Please design the lid of the mortar that throws a probe's pilot parachute. It keeps the packed parachute in until the gas fires, then flies off with it.

- **Tube:** 90 mm bore. Datum is the tube's mouth; three 2 mm holes for aluminium shear pins lie 6 mm below it, at 0, 120 and 240 degrees.
- **Pack:** 79.8 mm across, and its top lies 1 mm below the mouth.
- **Riser:** a tape 12 mm wide and 1.5 mm thick leaves the tube along its wall, at -30 degrees.
- **On top:** a phenolic plug of 0.23 kg is bonded to the lid, 2 mm above the mouth.
- **Loads:** 250 g toward the pack during entry; 4 kN from the gas at firing.

One is needed.

The lid has to reach down past the pack to meet the shear pins, so it is a shallow cup, open toward the parachute. Its skirt is 4.95 mm thick and clears the pack with an 80 mm bore. Outside it measures 89.9 mm, so it slides freely in the tube.

Three pin holes run right through the skirt, 6 mm above its lower edge. At about 200 MPa the pins shear at 3 × 3.0 mm² × 200 = 1.8 kN at most, well under the gas's 4 kN.

The top is 3 mm thick. With 1.8 kN spread over the 80 mm circle it bends to about 50 MPa, which 6061 bears easily. It stands 2 mm above the mouth to meet the plug.

The riser passes in a round notch about 14 mm wide and 4 mm deep, which leaves 1 mm of skirt and pinches the soft tape's edges slightly. The lid is turned, then notched and reamed.

The part in FreeCAD (millimetres):

```python
"""Mortar lid. z = 0 is its lower edge, 12 mm below the tube's mouth, and z runs aft, out of the tube.

LID_Z and SHEAR_Z are heights in the probe, where the mouth lies at 908.
"""

import FreeCAD as App
import Part
from FreeCAD import Vector

MORTAR_BORE = 90
PISTON_BORE = 80
MORTAR_PLAY = 0.1
LID_Z, LID_H, LID_FLOOR, SHEAR_Z, SHEAR_D, SHEAR_DEPTH = 896, 14, 3, 902, 2, 5
TAPE_AZ = -30
TAPE_HOLE = 18
TAPE_NOTCH_R = 50


def stand(r, azimuth, z=0, tilt=0):
    """A place with x outward and z aft, then tilted so that z leans outward."""
    turn = App.Rotation(Vector(0, 0, 1), azimuth)
    return App.Placement(turn.multVec(Vector(r, 0, z)), turn * App.Rotation(Vector(0, 1, 0), tilt))


def around(count, first=0):
    return [first + 360 * k / count for k in range(count)]


def outline(*points):
    """A closed half section in the XZ plane."""
    corners = [Vector(x, 0, z) for x, z in points]
    return Part.Face(Part.makePolygon(corners + corners[:1]))


TAPE_NOTCH = stand(TAPE_NOTCH_R, TAPE_AZ)
SHEAR_PINS = [stand(MORTAR_BORE / 2, a, SHEAR_Z - LID_Z, 90) for a in around(3)]

r, bore = (MORTAR_BORE - MORTAR_PLAY) / 2, PISTON_BORE / 2
section = outline((bore, 0), (r - 1, 0), (r, 1), (r, LID_H), (0, LID_H), (0, LID_H - LID_FLOOR), (bore, LID_H - LID_FLOOR))
lid = section.revolve(Vector(0, 0, 0), Vector(0, 0, 1), 360)

pin_hole = Part.makeCylinder(SHEAR_D / 2, SHEAR_DEPTH + 1, Vector(0, 0, 0), Vector(0, 0, -1))
lid = lid.cut([pin_hole.transformed(p.toMatrix()) for p in SHEAR_PINS]).removeSplitter()

notch = Part.makeCylinder(TAPE_HOLE / 2, LID_H + 2, Vector(0, 0, -1))
lid = lid.cut(notch.transformed(TAPE_NOTCH.toMatrix())).removeSplitter()

result = lid
Part.show(result)
```
